Rain that blows between the two hub plates of a drone must not reach the power board in the middle. A wall round the board is wanted.

- Fills the 32 mm between the plates, to which it is sealed with sealant.
- The upper plate has a central opening of 60 mm radius; the wall must stand outside it.
- Six arm tubes, 25 mm across, point at the centre every 60 degrees at mid-height. They end at 63 mm radius, and their leads come out there.
- The tubes' clamps begin at 66 mm radius.
- The board reaches 55 mm from the centre.
- It carries no load beyond handling, but takes vibration and frost.
- 20 a year, as light as possible.

Between the opening's edge at 60 mm and the clamps at 66 mm there is room for one thin ring. I make it 65.8 mm in outside radius with a 1.6 mm wall, so it clears the clamps by 0.2 mm and leaves over 4 mm of upper plate inside it for sealant.

Six round holes of 25.5 mm let the tubes through with 0.25 mm all round, which sealant can close. The tube ends stand 1.2 mm inside the wall at top and bottom and are flush with it at the sides, which keeps the leads off the holes' edges. Above and below each hole a band of 3.25 mm remains and keeps the ring in one piece.

A bent strip would need a joint and would kink at the holes. Sintered PA12 gives the closed ring directly, doesn't conduct beside the power board, and needs no tool.

CAD program (build123d, mm):

```python
"""Hub wall. Keeps the rain from the power board and from the upper plate's central opening."""

from build123d import *

ROTORS = 6
ARM_D = 25
HUB_GAP = 32
CLAMP_R = (71, 141)
CLAMP_T = 10
HUB_WALL_R, HUB_WALL_T = CLAMP_R[0] - CLAMP_T / 2 - 0.2, 1.6

with BuildPart() as wall:
    with BuildSketch():
        Circle(HUB_WALL_R)
        Circle(HUB_WALL_R - HUB_WALL_T, mode=Mode.SUBTRACT)
    extrude(amount=HUB_GAP / 2, both=True)
    with PolarLocations(HUB_WALL_R, ROTORS):
        Cylinder(ARM_D / 2 + 0.25, CLAMP_T, rotation=(0, 90, 0), mode=Mode.SUBTRACT)

result = wall.part
```
